A motor turning at 120 rpm has to swing a lifting crank at 6 rpm through a worm, and you design the wheel that the worm drives. One is needed.

The worm is steel: module 1.25, single start, right hand, 20° flanks, pitch diameter 14.5. It lies square to the wheel's shaft, 19.75 above it, and can be shifted half a millimetre up or down. The mesh is greased but open.

The shaft is 4.95 in diameter and takes a 2 x 16 mm cross pin. Measured along the shaft from the worm's axis, 5.5 mm is free on the inner side and 14 mm on the outer.

The wheel gives 1.4 N m in normal lifting. If the lift jams, the motor's current limit stops it at 2.8 N m. It moves for a few seconds at a time, and the load rests on the teeth in between.

A single-start worm and a 20:1 reduction make 20 teeth. They are hobbed at the worm's lead angle, atan(1.25/14.5) = 4.9°, so that they lie along its thread.

Acetal runs well on steel with a little grease, and it is strong enough. At the 12.5 mm pitch radius 1.4 N m is 112 N. With a 10 mm face and a form factor of 0.32 the root stress is 112/(10 x 1.25 x 0.32) = 28 MPa, and 56 in a jam. That is close to the material's strength, so the current limit has to work.

The face is centred under the worm. A hub 16 in diameter and 7 long stands on the side with more room and takes the pin, so no tooth is drilled. In a jam the pin presses on the hub with about 24 MPa.

The bore is reamed to 5 mm. The teeth are thinned for 0.2 mm of backlash, and the worm's adjustment does the rest.

CAD program (FreeCAD, mm):

```python
"""Worm wheel. Involute teeth at the worm's lead angle; a tooth points along x in the middle of the face.

z runs outward along the shaft from the inner end of the face; the worm's axis crosses at z = 5.
"""

import math
import FreeCAD as App
import Part
from FreeCAD import Vector

BORE = 5
PIN_HOLE = 1.98  # for a 2 mm dowel pin
MODULE, WHEEL_TEETH, WHEEL_FACE, WHEEL_HUB, BACKLASH = 1.25, 20, 10, (16, 7), 0.2  # the mesh runs in grease
WORM_PITCH_D = 14.5
LEAD_ANGLE = math.degrees(math.atan(MODULE / WORM_PITCH_D))


def holes(shape, d, points, along=Vector(0, 0, 1), reach=400):
    """Through holes in the shape."""
    return shape.cut([Part.makeCylinder(d / 2, reach, p - along * (reach / 2), along) for p in points])


def disc(d, z):
    return Part.makeCylinder(d / 2, z[1] - z[0], Vector(0, 0, z[0]))


X = Vector(1, 0, 0)
WORM_FLANK = 20
WHEEL_MODULE = MODULE / math.cos(math.radians(LEAD_ANGLE))
WHEEL_BLANK = [(round(WHEEL_MODULE * WHEEL_TEETH + 2 * MODULE, 2), WHEEL_FACE), WHEEL_HUB]

pitch_r, pressure = WHEEL_MODULE * WHEEL_TEETH / 2, math.radians(WORM_FLANK)
base_r, root_r, tip_r = pitch_r * math.cos(pressure), pitch_r - 1.25 * MODULE, WHEEL_BLANK[0][0] / 2
involute = lambda r: math.tan(a := math.acos(min(base_r / r, 1))) - a
half = lambda r: (math.pi * WHEEL_MODULE / 2 - BACKLASH) / (2 * pitch_r) + involute(pitch_r) - involute(r)
twist = WHEEL_FACE * math.tan(math.radians(LEAD_ANGLE)) / pitch_r
radii = [base_r + (tip_r - base_r) * k / 4 for k in range(5)]

edges = []
for k in range(WHEEL_TEETH):
    middle = k * math.tau / WHEEL_TEETH - twist / 2
    on = lambda r, a: Vector(r * math.cos(middle + a), r * math.sin(middle + a), 0)
    for s in (-1, 1):
        edges.append(Part.makeLine(on(root_r, s * half(root_r)), on(base_r, s * half(base_r))))
        flank = Part.BSplineCurve()
        flank.interpolate([on(r, s * half(r)) for r in radii])
        edges.append(flank.toShape())
    edges.append(Part.Arc(on(tip_r, -half(tip_r)), on(tip_r, 0), on(tip_r, half(tip_r))).toShape())
    edges.append(Part.Arc(on(root_r, half(root_r)), on(root_r, math.pi / WHEEL_TEETH), on(root_r, math.tau / WHEEL_TEETH - half(root_r))).toShape())
teeth = Part.Wire(Part.sortEdges(edges)[0])

# sweep straight up the shaft, turned by a helix
spine = Part.Wire(Part.makeLine(Vector(0, 0, 0), Vector(0, 0, WHEEL_FACE)))
helix = Part.Wire(Part.makeHelix(WHEEL_FACE * math.tau / twist, WHEEL_FACE, pitch_r).Edges)
sweep = Part.BRepOffsetAPI.MakePipeShell(spine)
sweep.setAuxiliarySpine(helix, True, 0)
sweep.add(teeth)
sweep.build()
sweep.makeSolid()

p = sweep.shape().fuse(disc(WHEEL_HUB[0], (WHEEL_FACE, WHEEL_FACE + WHEEL_HUB[1])))
p = holes(p, BORE, [Vector(0, 0, 0)])
p = holes(p, PIN_HOLE, [Vector(0, 0, WHEEL_FACE + WHEEL_HUB[1] / 2)], X)

result = p
Part.show(result)
```
